A touch screen of about 2.5 kg tilts by hand on one pivot, and a separate knob clamps the angle. At the pivot, a fixed 6 mm steel plate with an 8.02 mm hole, powder-coated about 0.07 mm thick on each face, lies against the screen's bracket, which has an M5 thread in line with the hole. An M5 screw with a 9.5 mm head goes through into that thread and has to be fully tightened, yet the screen must still turn freely when the knob is loose. The part wanted fills the space between screw and hole, indoors and without grease; 300 are needed a year.

The screw can only be tight and the joint free if the screw clamps something longer than the plate is thick. With its coat the plate is 6.14 mm, so I make the bush 6.5 mm long. That leaves about 0.36 mm of end play, and the knob takes it up when it clamps.

The outside is 7.96 mm, 0.06 mm under the hole, so it turns without visible slop. The 5.2 mm bore passes the M5 screw and leaves a wall of 1.4 mm. The 9.5 mm screw head overlaps the hole's edge and keeps the plate on.

Brass runs dry against steel without seizing, and C360 turns quickly. A 0.4 mm chamfer at one end helps it into the hole. The whole part comes off the bar in one chucking and needs no finish.

CAD program (build123d, mm):

```python
"""Tilt bush."""

from build123d import *

THICK = 6
LEAD_IN = 0.4
STUD_BORE = 5.2
BUSH_D = 7.96
BUSH_PROUD = 0.5


def turned(corners, mode=Mode.ADD):
    """A body of revolution about z from (diameter, z) corners."""
    with BuildSketch(Plane.XZ) as half:
        Polygon(*[(d / 2, z) for d, z in corners], align=None)
    revolve(half.sketch, Axis.Z, mode=mode)


def bush_body(plate, bore):
    """It stands proud of the coated plate, so that the screw tightens on it and the screen still turns."""
    turned([(bore, 0), (BUSH_D - 2 * LEAD_IN, 0), (BUSH_D, LEAD_IN), (BUSH_D, plate + BUSH_PROUD), (bore, plate + BUSH_PROUD)])


with BuildPart() as bush:
    bush_body(THICK, STUD_BORE)

result = bush.part
```
